We need the floor plate for a welding robot's stand, 400 a year. A square steel tube, 300 mm outside with 6 mm walls and 12 mm corner radii, stands upright on its middle and carries the robot. Another plate closes the tube's top. Below is a concrete floor with four M20 anchors on a 370 mm square, centred on the tube. The stand may cover 500 x 500 mm of floor.

The robot and stand weigh 270 kg. When the arm brakes hard it tips the stand with up to 3,500 N m, in any direction. The plate sits indoors among spatter and dust, and people's boots and hands meet its edge.

Tipping is the load that counts. It is worst along a diagonal, where one anchor pulls 3,500 N m / 523 mm = 6.7 kN. The plate bends across the tube's corner, 54 mm from the anchor, where it is about 194 mm wide. At 20 mm thick that gives 360 N m / 12,900 mm³ = 28 MPa. Strength would allow less; I keep 20 mm for stiffness under a moving arm.

S235 welds to the tube without preparation, and a flat outline with holes is laser work. The plate is 430 mm square with 15 mm corners, which leaves 30 mm from each anchor's centre to the edge and stays inside the floor limit. The anchor holes are 22 mm, for some error in drilling the floor. A 30 mm hole in the middle vents the tube. Both rims get a 0.4 mm chamfer, and the plate is painted after welding.

CAD program (CadQuery, mm):

```python
"""Pedestal foot."""

import cadquery as cq

EDGE_BREAK = 0.4  # on both outer rims, which a hand meets; at the holes it is cut but not drawn

PLATE_THICKNESS = 20
ANCHORS = [(u, v) for u in (-185, 185) for v in (-185, 185)]
ANCHOR_HOLE = 22
VENT_HOLE = 30

plate = (
    cq.Workplane("XY")
    .box(2 * 215, 2 * 215, PLATE_THICKNESS, centered=(True, True, False))
    .edges("|Z")
    .fillet(15)
    .faces("|Z")
    .edges()
    .chamfer(EDGE_BREAK)
)

plate = (
    plate.faces(">Z")
    .workplane(origin=(0, 0, 0))
    .pushPoints(ANCHORS)
    .hole(ANCHOR_HOLE)
    .faces(">Z")
    .workplane(origin=(0, 0, 0))
    .hole(VENT_HOLE)
)

result = plate
```
